A 7 kg battery pack, 170 long (x), 220 wide (y) and 125 high, stands low in a cart's steel frame. Design what it stands in. Each of the 150 carts built a year has one.

Four M6 studs rise 13 from the floor, in a rectangle of 36 in x by 246 in y, centred under the pack. A steel strap goes over the pack in y and lands on the same studs, on feet 60 wide that reach y ±132. It holds the pack down and sideways, but not in x. Walls stand 93 from the centre in x and 165 in y. A sill taken too fast can jolt the cart with 3 g, about 200 N from the pack. Packs vary by a millimetre or two. The bay is dry.

The strap leaves only the x direction open, so the tray needs just two upturned lips, at the pack's ends. I fold them from 2 mm 5052-H32, laser cut first.

The lips are 20 high and run the pack's full 220 width. Even with all 200 N at a lip's top edge, 18 above the floor, the bend sees 200 x 18/(220 x 2²/6) = 25 MPa. Between them the pack has 2.5 of play at each end for its tolerance. Outside they measure 179, which leaves about 4 to each wall.

At the two open sides a tongue, 60 wide, runs out to y ±132 under the strap's feet. Its 6.6 holes drop over the studs, so the strap's own nuts clamp the tray too and it needs no screws.

The part in CadQuery (millimetres):

```python
"""Battery tray."""

import cadquery as cq

SHEET = 2
BATTERY = (170, 220, 125)
BATTERY_LIP = 20
STRAP_W = 60
STUD_PITCH = 36
STUD_Y = 123
STRAP_Y = 132
CLEAR = {3: 3.4, 4: 4.5, 5: 5.5, 6: 6.6, 8: 9}  # ISO 273 medium


def make_battery_tray():
    x, y = BATTERY[0] / 2 + SHEET + 2.5, BATTERY[1] / 2
    inside = (
        cq.Workplane("XY", origin=(0, 0, SHEET))
        .box(2 * (x - SHEET), 2 * y, BATTERY_LIP - SHEET, centered=(True, True, False))
        .edges("|Y and <Z")
        .fillet(SHEET)
    )
    channel = (
        cq.Workplane("XY")
        .box(2 * x, 2 * y, BATTERY_LIP, centered=(True, True, False))
        .edges("|Y and <Z")
        .fillet(2 * SHEET)
        .cut(inside)
    )
    strap = (
        cq.Workplane("XY")
        .rect(STRAP_W, 2 * STRAP_Y)
        .extrude(SHEET)
        .edges("|Z")
        .fillet(4)
        .faces(">Z")
        .workplane(origin=(0, 0, SHEET))
        .rarray(STUD_PITCH, 2 * STUD_Y, 2, 2)
        .hole(CLEAR[6])
    )
    return channel.union(strap)


result = make_battery_tray()
```
